- Front right corner upright of a laboratory cabinet; 40 a year.
- Datum: front lower corner beside the door opening. u runs right, v back, z up, in mm.
- Steel tube rails end on it. On face u = 0, v 0–50: z 0–50 and 940–965. On face v = 110, u 0–50: z 0–50, 218–268 and 935–965.
- On u = 0: door hinges, M5 at v 22, z 142, 192, 798, 848; lamp, M8 at v 64, z 913; inner wall, M4 at v 82, z 72 and 236.
- On u = 50, the outer skin: cover, M4 at v 93, z 42 and 218.
- On v = 110: door lock, M4 at u 22, z 364.5 and 394.5, with a 4 mm cable in a 7.6 mm sleeve between.
- Lamp and lock cables climb inside it to z 965.
- Users want spare M5 threads on the inner face.
- Carries about 600 N downwards.

The rails and skins fix the outside at 50 × 110 mm, and cables must climb inside, so this is a length of rectangular steel tube, sawn to 965 mm and welded to the rails. With a 3 mm wall the section is about 910 mm², and 600 N gives under 1 MPa. Strength does not set the wall; welding and threads do.

Three millimetres hold only four turns of M4, and nobody can reach a nut inside. The regular fixings therefore get countersunk holes for rivet nuts: 6 mm for M4, 7 mm for M5 and 11 mm for M8. The eight spare M5 holes see light use and are tapped straight into the wall. An 8 mm hole lets the lock's cable in, and the open top lets both cables out. All holes are drilled in a jig before welding, and the post is powder coated with the frame.

The part in build123d (millimetres):

```python
"""Post front right."""

from types import SimpleNamespace as Sizes
from build123d import *

HALF_W = 450
HALF_D = 380
FRAME_H = 965
POST_W, POST_D, TUBE_R = 50, 110, 5
TUBE_WALL = 3
OPEN_X, OPEN_Y = HALF_W - POST_W, HALF_D - POST_D  # half widths of the door openings
RAIL, HEAD_RAIL_H, SIDE_RAIL_H, SILL_Z = 50, 25, 30, 268
PANE_T = 6
PITCH = {3: 0.5, 4: 0.7, 5: 0.8, 6: 1, 8: 1.25}
RIVET_NUTS, NUT_HEAD = {4: (6, 9), 5: (7, 10), 6: (9, 12), 8: (11, 14)}, 1.5  # countersunk, for the tubes' thin walls: hole and length as set
DOWN = (Align.CENTER, Align.CENTER, Align.MAX)
CENTRE = [(0, 0)]
SIDES = (-1, 1)


def grid(us, vs):
    return [(u, v) for u in us for v in vs]


def pair(half, middle=0):
    return middle - half, middle + half


def look(side, axis):
    return "-+"[side > 0] + axis


def facing(way, level, spots=CENTRE):
    """Places on the face that looks along way ("+X" to "-Z") and lies at level; a spot gives the two other coordinates."""
    k = "XYZ".index(way[1])
    normal = [int(way[0] + "1") * (i == k) for i in range(3)]
    return [Location(Plane((*spot[:k], level, *spot[k:]), x_dir=(k != 0, k == 0, 0), z_dir=normal)) for spot in spots]


def within(frames, places):
    return [frame * place for frame in (frames if isinstance(frames, list) else [frames]) for place in places]


def hole(kind, places, d, depth, lead=0):
    """Sinks a hole into a face at each place; lead is the depth of its countersink, if it has one."""
    with Locations(*places):
        Cylinder(d / 2, depth, align=DOWN, mode=Mode.SUBTRACT)
        if lead:
            Cone(d / 2, d / 2 + lead, lead, align=DOWN, mode=Mode.SUBTRACT)
        if kind == "blind thread":  # the core hole runs on for three pitches
            Cylinder((d - PITCH[d]) / 2, depth + 3 * PITCH[d], align=DOWN, mode=Mode.SUBTRACT)


def drill(places, d, depth):
    hole("plain", places, d, depth)


def tap_through(places, m, depth):
    hole("thread", places, m, depth)


def nut_holes(places, m, wall=TUBE_WALL):
    hole("drilled", places, RIVET_NUTS[m][0], wall, NUT_HEAD)


def slab(sketch, axis, start, end, mode=Mode.ADD):
    """Extrudes a sketch, drawn in the two other coordinates, along that axis from start to end."""
    plane, way = {"X": (Plane.YZ, 1), "Y": (Plane.XZ, -1), "Z": (Plane.XY, 1)}[axis]
    return extrude(plane.offset(way * min(start, end)) * sketch, amount=abs(end - start), dir=plane.z_dir * way, mode=mode)


def panel(us, vs, radius=0):
    with BuildSketch() as sketch:
        with Locations((sum(us) / 2, sum(vs) / 2)):
            Rectangle(abs(us[1] - us[0]), abs(vs[1] - vs[0]))
        if radius:
            fillet(sketch.vertices(), radius)
    return sketch.sketch


POST_X, POST_Y = HALF_W - POST_W / 2, HALF_D - POST_D / 2
HEAD_Z, SIDE_HEAD_Z = FRAME_H - HEAD_RAIL_H, FRAME_H - SIDE_RAIL_H
LAMP_SPOT = (316, 913)
WALL_SCREWS, COVER_SCREWS = grid(pair(298), (72, 236)), grid(pair(287), (42, 218))
SPARE_HOLES = grid((-316, -352), (276, 318, 735, 770))
HINGE = Sizes(h=86, pivot=(4, -9), knuckle=8, jamb_screws=grid([22], pair(25)), pane_screws=grid([36], pair(22)))
SWITCH_DEPTH = 20
ACTUATOR_T = 12
LOCK_STUB = 8


def door(origin, along, inward, width, zs, hinges, switch, lock):
    hand = round(Vector(along).cross(Vector(inward)).Z)
    frame = Location(Plane((*origin, sum(zs) / 2), x_dir=along, z_dir=(0, 0, hand)))
    return Sizes(frame=frame, hand=hand, w=width, h=zs[1] - zs[0], hinges=pair(hinges), switch=width - switch, lock=lock, out=-Vector(inward),
                 along=Vector(along))


FRONT_DOOR = door((OPEN_X, -HALF_D), (-1, 0, 0), (0, 1, 0), 2 * OPEN_X, (RAIL, HEAD_Z), 328, 36, -406)
LEFT_DOOR, RIGHT_DOOR = (door((side * HALF_W, OPEN_Y), (0, -1, 0), (-side, 0, 0), 2 * OPEN_Y, (SILL_Z, SIDE_HEAD_Z), 217, switch, -222)
                         for side, switch in zip(SIDES, (60, 36)))


def hinges(leaf):
    return [leaf.frame * Pos(0, 0, z) for z in leaf.hinges]


def jamb_holes(leaf):
    return within(hinges(leaf), facing("+X", 0, HINGE.jamb_screws))


def lock_place(leaf, y=PANE_T + ACTUATOR_T + SWITCH_DEPTH / 2):
    """The face of the post at a door's free edge, looking at the hinges; its y runs along the post."""
    return leaf.frame * facing("-X", leaf.w, [(y, leaf.hand * leaf.lock)])[0]


LOCK_SCREWS = grid([0], pair(15))


def lock_holes(*leaves):
    for leaf in leaves:
        nut_holes(within(lock_place(leaf), facing("+Z", 0, LOCK_SCREWS)), 4)
        drill([lock_place(leaf)], LOCK_STUB, TUBE_WALL)


def box_tube(axis, us, vs, span, wall=TUBE_WALL):
    """A length of rectangular hollow section."""
    inside = [(min(s) + wall, max(s) - wall) for s in (us, vs)]
    slab(panel(us, vs, TUBE_R + wall - TUBE_WALL) - panel(*inside, TUBE_R - TUBE_WALL), axis, *span)


def post(sx, sy, more):
    """Posts are drawn where they stand: the origin is the middle of the cabinet, at the posts' feet. The brief's datum lies at x = 400, y = -380, z = 0."""
    inner, outer = look(-sx, "X"), look(sx, "X")
    with BuildPart() as tube:
        box_tube("Z", pair(POST_W / 2, sx * POST_X), pair(POST_D / 2, sy * POST_Y), (0, FRAME_H))
        nut_holes(facing(inner, sx * OPEN_X, [(sy * LAMP_SPOT[0], LAMP_SPOT[1])]), 8)
        nut_holes(facing(inner, sx * OPEN_X, [s for s in WALL_SCREWS if s[0] * sy > 0]), 4)
        nut_holes(facing(outer, sx * HALF_W, [s for s in COVER_SCREWS if s[0] * sy > 0]), 4)
        more()
    return tube.part


def more():
    nut_holes(jamb_holes(FRONT_DOOR), 5)
    tap_through(facing("-X", OPEN_X, SPARE_HOLES), 5, TUBE_WALL)
    lock_holes(RIGHT_DOOR)

result = post(1, -1, more)
```
